A wagon's handle has two telescopic legs. Your part fits the lower end of each inner tube, guides it in the outer tube and stops it from being pulled right out. That makes 4,000 a year.

Datum is the inner tube's lower end, on its axis. Its bore is 14.8 mm wide and 11.8 deep, with a 3 mm fore-and-aft cross hole 10 up and 3.5 to the left. The outer tube's bore is 22.6 × 17.6 with 2.8 corners. The end stop is a sleeve above, 22.3 × 17.3 outside and 18.4 × 15.3 inside, through which the inner tube slides.

A 2.4 mm cord runs straight through, 2.5 right of the axis and 4.5 behind it. It must not chafe. Use the same part in the leg without a cord.

A shove on the handle presses the part fore or aft with up to 500 N. A pull against the stop is 200 N. No grease; rain and dust get in.

Guide, stop and cord passage can share one small moulding. Acetal slides dry on aluminium and takes up hardly any water, so it won't swell and bind.

The foot is 22.3 × 17.3 mm and 4 thick. It runs in the outer tube with 0.15 mm a side, and its rim catches the sleeve's end. The shove bears on the flat between its corners, 16.7 × 4 mm, at 7.5 MPa.

The shank is 14.7 × 11.7 mm and goes 16 mm into the inner tube. A 3 mm pin through the cross hole holds it when the foot hits the stop: 200 N on two 1.9 mm walls is 17.5 MPa.

The middle is cored right through, which gives the shank even walls of 1.8 to 1.9 mm. The foot is still 4 mm thick and shrinks more, which the mould must allow for. A passage 3.4 mm square joins this core where the cord runs. In the shank it is open toward the tube's wall, and it widens toward both ends so that the cord meets no tight mouth. It lies to the right of the pin, so the two don't meet.

The passage reaches 6.2 mm behind the axis and the inner tube's bore only 5.9, so the tube's end stands 0.3 mm into the passage, 0.2 mm from the cord that slides past it. Cut square, it could chafe the cord, and 0.2 mm leaves no room for a wall between them. The inner tube's designer is therefore asked for a 0.5 mm radius on the inner edge of that end. It takes the edge back to 6.4 mm, behind the passage's wall, and the cord can touch only the round.

The model, in CadQuery:

```python
"""Slide plug."""

import math

import cadquery as cq

PLAY = 0.1
OUTER_TUBE, INNER_TUBE, HANDLE_WALL, INNER_WALL = (25, 20, 4), (18, 15, 3), 1.2, 1.6
SLIDE_PLUG_T = 4
SLIDE_PLUG_IN = 16
CORD_D = 2.4
CORD_AT = (2.5, 4.5)

SLIDE_PIN = (-3.5, 10)
SLEEVE_OUT = (OUTER_TUBE[0] - 2 * HANDLE_WALL - 0.3, OUTER_TUBE[1] - 2 * HANDLE_WALL - 0.3, OUTER_TUBE[2] - HANDLE_WALL)


def rounded(w, d, r):
    return cq.Sketch().rect(w, d).vertices().fillet(r)


def make_slide_plug():
    w, d, r = INNER_TUBE[0] - 2 * INNER_WALL - PLAY, INNER_TUBE[1] - 2 * INNER_WALL - PLAY, INNER_TUBE[2] - INNER_WALL
    flange = cq.Workplane("XY").placeSketch(rounded(*SLEEVE_OUT)).extrude(-SLIDE_PLUG_T, taper=1)
    plug = cq.Workplane("XY").placeSketch(rounded(w, d, r)).extrude(SLIDE_PLUG_IN, taper=0.6)
    hollow = (
        cq.Workplane("XY", origin=(0, 0, -SLIDE_PLUG_T))
        .placeSketch(rounded(w - 3.6, d - 3.8, 1))
        .extrude(SLIDE_PLUG_IN + SLIDE_PLUG_T, taper=0.6)
    )
    piece = flange.union(plug).cut(hollow)

    # the cord runs straight through, to the right of the pin
    side = CORD_D + 1
    for depth in (SLIDE_PLUG_IN, -SLIDE_PLUG_T):
        wide = side + 2 * abs(depth) * math.tan(math.radians(0.6))
        way = (
            cq.Workplane("XY", origin=(CORD_AT[0], -CORD_AT[1], 0))
            .rect(side, side)
            .workplane(offset=depth)
            .rect(wide, wide)
            .loft(ruled=True)
        )
        piece = piece.cut(way)

    pin = cq.Workplane("XZ").pushPoints([SLIDE_PIN]).circle(3 / 2).extrude(OUTER_TUBE[1], both=True)
    return piece.cut(pin)


result = make_slide_plug()
```
